Lid of a robotic mower's sealed electronics housing; 50,000 a year. Datum: ground under the axle's middle, y to the tail, z up, mm.
- Tub below, glass-filled PP: 14 screw bosses, tops at z 150, at (±40, -172.5), (±86.5, -140), (±122.5, -44), (±122.5, 62), (±122.5, 180), (±86.5, 258), (±56, 295.5). A 4.5 cord lies in its groove, floor at z 146.
- Two 8 mm guide rods end at (±44.6, 113.9, 222).
- Height shaft, 11.8 across, leaves at (0, 94); O-ring 11.5 x 1.5.
- Four plungers, 10 mm under the collar and tapering evenly to 9.3 at their foot, 32 below, whose collars rest at (±120, -115, 140) and (±113, 258, 167), rise 6. Shell sleeves, 19 across, end 31 above the collars' seats and must stop at ±6 in x, ±8 in y.
- Stop button: pins at (±42, 297, 216), springs at (±24, 251.5), screw that ends its swing at (0, 226).
- Five keys at y 173, pitch 13, under a stuck-on foil; display at y 142, under a glued window, 36 x 28 x 1.5. Push-in vent with a membrane, 8 mm, at (70, 13).
- Boards, 1.6 thick, hang under the lid on 2.9 x 9.5 screws: the keypad's, underside at z 215.4, screws at (±33, 127) and (±33, 187); three Hall boards at (0, -134), (82, 178) and (0, 251.5) and a modem at (42, 251.5), each with screws 16 either side in y. Their leads are 3.5 across.
- Lifting the mower by its shell pulls up to 38 N on a plunger.
- Hosed down; 40 K either side of assembly temperature.

The lid has to seal, locate the height unit and catch the shell. It is one ASA injection moulding with 3 mm walls, raised in humps only where something stands beneath.

A tongue reaches down to z 149 and squeezes the cord from 4.5 to 3 mm. ASA grows more than the tub, by about 55 millionths per kelvin. At the farthest screw, 299 mm from the fixed point, 40 K makes 0.66 mm. The screw slots point to that fixed point, a round rod socket, and leave 1 mm each way. The other rod's socket is a slot, so the rods are not forced apart.

Each plunger runs in a guide inside a well, 31 x 35 mm at its rim, whose walls stop the 19 mm sleeve after 6 and 8 mm. The wells drain through two 4 mm holes each. Ribs on both sides of each ear carry the 38 N into the plate. The shaft's bush has a 14.3 mm seat, which squeezes the O-ring to 1.25 mm.

The part in CadQuery (millimetres):

```python
"""Upper chassis."""

import math
import cadquery as cq

DISC_Y = 154
CUT_Z = 71
STROKE = 40
SHELL_SWAY, SHELL_BUMP, SHELL_LIFT = 6, 8, 6  # sideways, lengthwise and up
STOP_PIVOT = (297, 216)
WALL = 3
SLEEVE_WALL = 1.4
STOP_RIM = 210.5
STOP_SPRING_X = 24
STOP_MAGNET = (251.5, 208.7)
STOP_TAB = (222, 226)
STOP_LUG_X = 42
STOP_FORK = (3.6, 3)
STOP_PIN = (3, 10)
CHASSIS = [(76, -162), (76, -92), (112, -56), (112, 200), (76, 236), (76, 285)]
CORNER_R = 20
RIM_Z = 150
FLANGE = 15.5
LID_SCREWS = [(40, -172.5), (86.5, -140), (122.5, -44), (122.5, 62), (122.5, 180), (86.5, 258), (56, 295.5)]
LID_PLAY = 1.5  # for the lid's growth against the tub
SMALL_SCREW = (2.9, 9.5)
BIG_CLEAR = 4.4
SMALL_BOSS = 6.2
SMALL_PILOT = 2.3
HUMP_TOP, TOWER_TOP, BACK_TOP = 176, 226, 204
VENT_AT = (70, 13)  # x and y of the pressure vent
EAR_DRAIN = ((90.5, 264), 4)  # x and y, and diameter
BOARD_T = 1.6
MAIN_AT = (0, -5, 139)
KEY_AT = (0, 157, 215.4)
KEY_HOLES = (66, 60)
SENSOR_HOLES = 32
SENSOR_DROP = 6.5
NOSE_MAGNET = (0, -134, 157)
TAIL_MAGNET = (82, 178, 208)
MODEM_X = 42
KEY_Y = 173
KEY_PITCH = 13
KEY_D = 9
DISPLAY_Y = 142
LID_LEAD, LOOP_Z, LANES, COMB_Y = 3.5, 168.6, {"modem": 90.5, "stop": 85, "rear shell": 79.5, "keypad": 62}, (26, 110)
CUP_H = 93
CUP_OVER_CUT = 22
EAR = (-21, 9)
ROD_R = 60
ROD_ANGLE = 42
ROD = (8, 90)
JOURNAL = 12
BUSH_Z = (218, 230)
BUSH_D = (17.8, 19.6)
RING_SEAT = (14.3, 2)
TICK = (1, 0.4)
POSTS = [(120, -115, 140), (113, 258, 167)]  # x, y and the top of the guide
PLUNGER_D = 10
PLUNGER_L = 32
PILLAR_D = 16
WELL_RIM = 39
TAPER, LAND = 0.65, 4.2  # the draft of bosses, ribs and cored holes; the straight part of a moulded seat
COVE = 1.5
CUP_Z = CUT_Z + CUP_OVER_CUT
KNOB_Y = DISC_Y - ROD_R
LID_Z = RIM_Z + WALL
SLEEVE_D = PILLAR_D + 0.2 + 2 * SLEEVE_WALL


def both(points):
    """The places on the right side and their twins on the left."""
    return [(side * p[0], *p[1:]) for side in (-1, 1) for p in points]


def grid(w, l, at=(0, 0)):
    return [(at[0] + i * w / 2, at[1] + j * l / 2) for i in (-1, 1) for j in (-1, 1)]


def peg(d, z0, z1, draft=TAPER, at=((0, 0),)):
    """A round solid at each place, d across at z0, that narrows by the draft toward z1."""
    h, base, way = abs(z1 - z0), cq.Vector(0, 0, z0), cq.Vector(0, 0, math.copysign(1, z1 - z0))
    if draft:
        solid = cq.Solid.makeCone(d / 2, d / 2 - h * math.tan(math.radians(draft)), h, base, way)
    else:
        solid = cq.Solid.makeCylinder(d / 2, h, base, way)
    return cq.Workplane("XY").pushPoints(at).eachpoint(lambda loc: solid.moved(loc))


def pilot(d, z0, z1, at):
    """The cored hole of a thread-forming screw that enters at z0."""
    return peg(d + 0.1, z0, z1, TAPER, at)


def seat(d, mouth, floor, at, land=LAND):
    """A round seat: straight for a land at its floor, with draft from there to its mouth."""
    edge = floor + math.copysign(land, mouth - floor)
    return peg(d, floor, edge, 0, at).union(peg(d, edge, mouth, -1.2, at))


def cove(part, blocks, radius=COVE):
    """Rounds the inside corners where the blocks of a part meet."""

    def shared(edge):
        middle = cq.Vertex.makeVertex(*edge.positionAt(0.5).toTuple())
        return sum(block.val().distance(middle) < 0.001 for block in blocks) > 1

    return part.edges().filter(shared).fillet(radius)


def draw(sketch, z0, z1, draft=1):
    """Extrudes a sketch from z0 to z1, narrowing by the draft."""
    return cq.Workplane("XY", origin=(0, 0, z0)).placeSketch(sketch).extrude(z1 - z0, taper=draft)


def oblong(w, l, r=0, at=(0, 0)):
    shape = cq.Sketch().push([at]).rect(w, l).reset()
    return shape.vertices().fillet(r).reset() if r else shape


def flare(w, l, z0, z1, r=0, at=(0, 0)):
    """An oblong block, w by l at z0, that widens by the draft toward z1."""
    grow = abs(z1 - z0) * math.tan(math.radians(TAPER))
    return draw(oblong(w + 2 * grow, l + 2 * grow, r + grow if r else 0, at), z1, z0, TAPER)


def rib(a, b, t=2):
    """The plan of a rib from a to b."""
    middle = ((a[0] + b[0]) / 2, (a[1] + b[1]) / 2)
    angle = math.degrees(math.atan2(b[1] - a[1], b[0] - a[0]))
    return cq.Sketch().push([middle]).rect(math.dist(a, b), t, angle).reset()


RODS = both([(ROD_R * math.cos(math.radians(ROD_ANGLE)), DISC_Y - ROD_R * math.sin(math.radians(ROD_ANGLE)))])
STOP_SPRINGS = both([(STOP_SPRING_X, STOP_MAGNET[0])])
KEY_SCREWS = grid(*KEY_HOLES, KEY_AT)
SENSORS_AT = [(x, y, z - SENSOR_DROP - BOARD_T) for x, y, z in ((*NOSE_MAGNET[:2], RIM_Z), (*TAIL_MAGNET[:2], BACK_TOP - WALL), (0, STOP_MAGNET[0], BACK_TOP - WALL), (MODEM_X, STOP_MAGNET[0], BACK_TOP - WALL))]
SENSOR_SCREWS = [(x, y + end * SENSOR_HOLES / 2, z) for x, y, z in SENSORS_AT for end in (-1, 1)]
KEYS = [(k * KEY_PITCH, KEY_Y) for k in range(-2, 3)]
PLUG_Z = MAIN_AT[2] + BOARD_T + 3.2


def chassis_plan(grow):
    """The outside of the tub at its rim, grown."""
    points = CHASSIS + [(-x, y) for x, y in CHASSIS[::-1]]
    plan = cq.Face.makeFromWires(cq.Wire.makePolygon(points, close=True))
    return plan.fillet2D(CORNER_R, plan.Vertices()).outerWire().offset2D(grow)[0]


def band(z0, z1, *grows):
    """A plate along the tub's outline, or with two outlines the band between them."""
    plans = [chassis_plan(grow) for grow in grows]
    return cq.Workplane("XY").newObject(plans).toPending().extrude(z1 - z0).translate((0, 0, z0))


def lid_humps(wall):
    """Over the main board and its front plugs, under the stop button, under the shell's rear magnet, and over the height unit and the cutter (the console, which narrows toward the tail)."""
    plans = [(oblong(w - 2 * wall, l - 2 * wall, r - wall, at), top) for w, l, r, at, top in (
        (194, 152, 20, (0, 8), HUMP_TOP),
        (100, 44, 12, (0, -64), HUMP_TOP - 10),
        (140, 70, 12, (0, 249), BACK_TOP),
        (44, 80, 12, (TAIL_MAGNET[0], TAIL_MAGNET[1] - 10), BACK_TOP))]
    right = [(76 - wall, 62 + wall), (76 - wall, 152 - wall), (46 - wall, 152 - wall), (46 - wall, 200 - wall)]
    console = (
        cq.Sketch()
        .face(cq.Wire.makePolygon(right + [(-x, y) for x, y in right[::-1]], close=True))
        .vertices("not (<X or >X or >Y)").fillet(4 + wall).reset()
        .vertices("<X or >X").fillet(20 - wall).reset()
        .vertices(">Y").fillet(12 - wall).reset()
    )
    for plan, top in (*plans, (console, TOWER_TOP)):
        yield draw(plan, RIM_Z, top - wall, 2.5).faces(">Z").edges().fillet(5 - wall)


def well_plan(grow, at):
    """The room in which a sleeve of the shell floats, at the well's rim."""
    w, l = (SLEEVE_D + 2 * (travel + grow) for travel in (SHELL_SWAY, SHELL_BUMP))
    return oblong(w, l, w / 2 - 0.5, at)


def well_room(plan, mouth, floor):
    return draw(plan, mouth, floor, TAPER).faces(">Z" if floor > mouth else "<Z").edges().fillet(1.2)


def post_well(part, x, y, z):
    """Adds a drained well round a plunger's guide, whose top is at z; it hangs through the lid's plate, or stands on it."""
    at = (x, y)
    floor, outside = z - 2 * WALL, well_plan(2 + (z + WELL_RIM - RIM_Z) * math.tan(math.radians(TAPER)), at)
    part = part.union(draw(outside, RIM_Z, z + WELL_RIM, TAPER))
    if floor < RIM_Z:
        part = part.union(draw(outside, RIM_Z, floor, TAPER))
    else:
        part = part.cut(well_room(well_plan(-0.4, at), RIM_Z, floor))
    return (
        part.cut(well_room(well_plan(0, at), z + WELL_RIM, floor + WALL))
        .union(peg(15, floor + WALL, z, 0, [at]))
        .union(peg(15, floor, z + SHELL_LIFT - PLUNGER_L, TAPER, [at]))
        .cut(peg(PLUNGER_D + 0.3, z, z - PLUNGER_L, TAPER, [at]))
        .cut(peg(4, floor, floor + WALL, 0, [(x, y - 13.5), (x, y + 13.5)]))
    )


def comb(y, lanes, z, top):
    """A rib that hangs from the lid; the leads, at z, are pushed into its slots."""
    body = draw(rib((min(lanes) - 4, y), (max(lanes) + 4, y), 2.4), top + 1, z - 5, TAPER)
    for x in lanes:
        body = body.cut(flare(LID_LEAD - 0.2, 4, z + LID_LEAD / 2 + 0.2, z - 5, at=(x, y)))
    return body


ceiling, mouth = TOWER_TOP - WALL, CUP_Z + CUP_H + EAR[1] + STROKE / 2 + 1

# plate with a drip edge round the tub's flange and a tongue on the seal
lid = (
    band(RIM_Z, LID_Z, FLANGE + LID_PLAY + 2.5)
    .union(band(RIM_Z, RIM_Z - 3, FLANGE + LID_PLAY + 2.5, FLANGE + LID_PLAY))
    .union(band(RIM_Z, RIM_Z - 1, 2.5, 0.5))
)
blocks = [lid, *lid_humps(0)]
for hump in blocks[1:]:
    lid = lid.union(hump)
lid = cove(lid, blocks)

# ears for the shell posts, each between two ribs
for x, y, z in both(POSTS):
    side, raised = math.copysign(1, x), z > LID_Z
    lid = lid.union(draw(rib((side * (CHASSIS[0][0] + 12), y), (x, y), 34), RIM_Z, LID_Z, 0))
    for edge, root in ((-10.5, 15), (10.5, -1)):
        plan = rib((side * (66 if raised else root), y + edge), (x - side * 12, y + edge), 2.2)
        lid = lid.union(draw(plan, LID_Z - 1, LID_Z + (27 if raised else 11), TAPER))
    lid = post_well(lid, x, y, z)

# the stop button's two lugs, the spigots of its springs, and the boss in its tab
y, z = STOP_PIVOT
slope = cq.Workplane("YZ").polyline([(y - 19, BACK_TOP - 5), (y - 3, z + 5), (y - 19, z + 5)]).close().extrude(60, both=True)
pin = cq.Workplane("YZ", origin=(0, y, z)).circle((STOP_PIN[0] + 0.3) / 2).extrude(60, both=True)
for side in (-1, 1):
    plan = rib((side * STOP_LUG_X, y - 18), (side * STOP_LUG_X, y + 5), STOP_FORK[0] + 0.9)
    lid = lid.union(draw(plan, LID_Z - 1, z + 5, TAPER).cut(slope).cut(pin))
tab = [(0, STOP_TAB[1])]
lid = (
    lid.union(peg(11.6, BACK_TOP, BACK_TOP + 3, 3, STOP_SPRINGS))
    .cut(peg(8, BACK_TOP + 3, BACK_TOP, 3, STOP_SPRINGS))
    .union(peg(SMALL_BOSS, BACK_TOP, STOP_RIM + WALL, TAPER, tab))
    .cut(pilot(SMALL_PILOT, STOP_RIM + WALL, BACK_TOP - 0.5, tab))
)
for hump in lid_humps(WALL):
    lid = lid.cut(hump)

# sockets for the guide rods, one round and one slotted, and the height cam's bush with the seat of its O-ring
lid = (
    lid.union(peg(13.6, mouth, ceiling + 1, -TAPER, RODS))
    .cut(seat(ROD[0] + 0.1, mouth, ceiling, RODS[:1]))
    .cut(flare(ROD[0] + 1.4, ROD[0] + 0.1, ceiling, mouth, ROD[0] / 2, RODS[1]))
    .cut(peg(ROD[0] + 3, mouth, mouth + 1.6, 45, RODS))
)
knob = [(0, KNOB_Y)]
for d, end in zip(BUSH_D, BUSH_Z):
    lid = lid.union(peg(d, ceiling, end, 1, knob)).cut(peg(JOURNAL + 0.25, ceiling, end, -TAPER, knob))
lid = (
    lid.cut(peg(JOURNAL + 2.4, BUSH_Z[0], BUSH_Z[0] + 1.2, 45, knob))
    .cut(peg(RING_SEAT[0], BUSH_Z[1], BUSH_Z[1] - RING_SEAT[1], 0, knob))
    .cut(peg(RING_SEAT[0] + 0.6, BUSH_Z[1], BUSH_Z[1] - 1, 20, knob))
    .cut(draw(oblong(5, TICK[0], at=(27, KNOB_Y)), TOWER_TOP, TOWER_TOP - TICK[1], 0))  # the knob's index
)
lid = lid.union(comb(COMB_Y[0], list(LANES.values()), LOOP_Z, HUMP_TOP - WALL))
lid = lid.union(comb(COMB_Y[1], list(LANES.values())[:3], PLUG_Z, RIM_Z))

# keypad: bosses, key holes, and the window's opening and rebate
lid = (
    lid.union(peg(SMALL_BOSS, KEY_AT[2] + BOARD_T, ceiling + 1, -TAPER, KEY_SCREWS))
    .union(peg(SMALL_BOSS, TOWER_TOP - 1, TOWER_TOP + 1.5, 2, KEY_SCREWS))
    .cut(pilot(SMALL_PILOT, KEY_AT[2] + BOARD_T, TOWER_TOP - 0.4, KEY_SCREWS))
    .cut(peg(KEY_D + 0.6, ceiling, TOWER_TOP, 0, KEYS))
    .cut(draw(oblong(26, 18, 2, (0, DISPLAY_Y)), ceiling, TOWER_TOP, 0))
    .cut(draw(oblong(37.2, 28.3, 4, (0, DISPLAY_Y)), TOWER_TOP - 1.5, TOWER_TOP, 0))
)
lid = lid.union(peg(SMALL_BOSS, BOARD_T, BOARD_T + SENSOR_DROP + 1, -TAPER, SENSOR_SCREWS))
lid = lid.cut(pilot(SMALL_PILOT, BOARD_T, SMALL_SCREW[1] + 0.6, SENSOR_SCREWS))

# the screws' slots point to the round socket, from which the lid grows
slot = draw(oblong(BIG_CLEAR + LID_PLAY, BIG_CLEAR, 2), RIM_Z, LID_Z, 0).val()
places = [
    cq.Location((x, y, 0), (0, 0, 1), math.degrees(math.atan2(y - RODS[0][1], x - RODS[0][0])))
    for x, y in both(LID_SCREWS)
]
lid = lid.cut(cq.Workplane("XY").pushPoints(places).eachpoint(lambda loc: slot.moved(loc)))
lid = lid.cut(peg(8, HUMP_TOP, HUMP_TOP - WALL, 0, [VENT_AT]))

# the pockets between the rear ears' ribs drain outside the seal
at, d = EAR_DRAIN
lid = lid.cut(peg(d, LID_Z, RIM_Z, TAPER, both([at])))

result = lid
```
